Please design the guard that hides the rollers of a hand mill and keeps meal from flying out. The same piece should serve front and back, so 40,000 a year.

Take distances outward from the mill's centre line and heights above the table. Two 6 mm tie rods run between the side plates, at 34.5 out, 134.7 high and at 39.7 out, 98.5 high. The plates' inner faces are 92 mm apart. Each has a slot of 4.4 x 1.5 mm at 34.6 out, 76.9 high, rising outward at 40 degrees. The plates are 1.5 mm thick.

Roller surfaces reach 26.3 mm out. The tray below rises to 72.5 mm when it is taken out. The hopper's four 7 mm legs come down to 138.6 mm, straight above the upper rods, and rest on your part. It touches food, is only brushed clean, and goes in before the second side plate. No welding.

Rods and slots already offer all the support needed, so the guard hangs on them without a screw. Its top edge curls over the upper rod with 0.1 mm of room and ends in a 2 mm lip behind it. The top of the curl, at 138.6 mm, is the hopper's seat, with the rod right under the load.

From there three flat faces run down. The first leans outward and the second turns back in, and their knee passes about 0.6 mm outside the lower rod. The third folds in at 40 degrees from level and steers stray meal toward the tray. A tab 4 mm wide at each end enters the plate's slot and stops the guard from swinging.

The sheet is 0.8 mm aluminium 5052, anodised for food and brushing. It is 91.5 mm long, 0.25 mm short of each plate. A progressive die notches, curls and folds it; inside bend radii of 1.5 mm, nearly two thicknesses, avoid cracks.

CAD program (CadQuery, mm):

```python
"""Guard."""

from math import cos, radians, sin, tan
import cadquery as cq

SIDE_X = 46
TIE_D = 6
TIE_HIGH = (34.5, 134.7)
SPAN = 2 * SIDE_X - 0.5
TAB_L = 2.4
GUARD_T, GUARD_R, HOOK_R, HOOK_LIP, GUARD_TAB = 0.8, 1.5, TIE_D / 2 + 0.1, 2, 4
GUARD_LEAN, GUARD_TUCK, GUARD_FOLD = 9, 9, 50  # the three faces, in degrees from upright
GUARD_FACES = (37.2, 16, 10.5)  # their lengths, inside


def polar(at, r, angle):
    return (at[0] + r * cos(radians(angle)), at[1] + r * sin(radians(angle)))


GUARD_START = polar(TIE_HIGH, HOOK_R, GUARD_LEAN)
GUARD_KNEE = polar(GUARD_START, GUARD_FACES[0], GUARD_LEAN - 90)
GUARD_HEEL = polar(GUARD_KNEE, GUARD_FACES[1], -GUARD_TUCK - 90)
GUARD_END = polar(GUARD_HEEL, GUARD_FACES[2], -GUARD_FOLD - 90)

# where the bends start and end, inside, each with the outward direction of its face
knee_set = GUARD_R * tan(radians((GUARD_LEAN + GUARD_TUCK) / 2))
heel_set = GUARD_R * tan(radians((GUARD_FOLD - GUARD_TUCK) / 2))
path = [
    (GUARD_START, GUARD_LEAN),
    (polar(GUARD_KNEE, knee_set, GUARD_LEAN + 90), GUARD_LEAN),
    (polar(GUARD_KNEE, knee_set, -GUARD_TUCK - 90), -GUARD_TUCK),
    (polar(GUARD_HEEL, heel_set, 90 - GUARD_TUCK), -GUARD_TUCK),
    (polar(GUARD_HEEL, heel_set, -GUARD_FOLD - 90), -GUARD_FOLD),
    (GUARD_END, -GUARD_FOLD),
]
inner = [point for point, out in path]
outer = [polar(point, GUARD_T, out) for point, out in path]

hook_in = polar(TIE_HIGH, HOOK_R, 180)
hook_out = polar(TIE_HIGH, HOOK_R + GUARD_T, 180)

guard = (
    cq.Workplane("YZ")
    .moveTo(hook_in[0], hook_in[1] - HOOK_LIP)
    .lineTo(*hook_in)
    .threePointArc(polar(TIE_HIGH, HOOK_R, 90), inner[0])
    .lineTo(*inner[1])
    .tangentArcPoint(inner[2], relative=False)
    .lineTo(*inner[3])
    .tangentArcPoint(inner[4], relative=False)
    .lineTo(*inner[5])
    .lineTo(*outer[5])
    .lineTo(*outer[4])
    .tangentArcPoint(outer[3], relative=False)
    .lineTo(*outer[2])
    .tangentArcPoint(outer[1], relative=False)
    .lineTo(*outer[0])
    .threePointArc(polar(TIE_HIGH, HOOK_R + GUARD_T, 90), hook_out)
    .lineTo(hook_out[0], hook_out[1] - HOOK_LIP)
    .close()
    .extrude(SPAN / 2, both=True)
)

tab_top = polar(GUARD_END, GUARD_TAB, 90 - GUARD_FOLD)
tabs = (
    cq.Workplane("YZ")
    .polyline([GUARD_END, tab_top, polar(tab_top, GUARD_T, -GUARD_FOLD), outer[5]])
    .close()
    .extrude(SPAN / 2 + TAB_L, both=True)
)

result = guard.union(tabs)
```
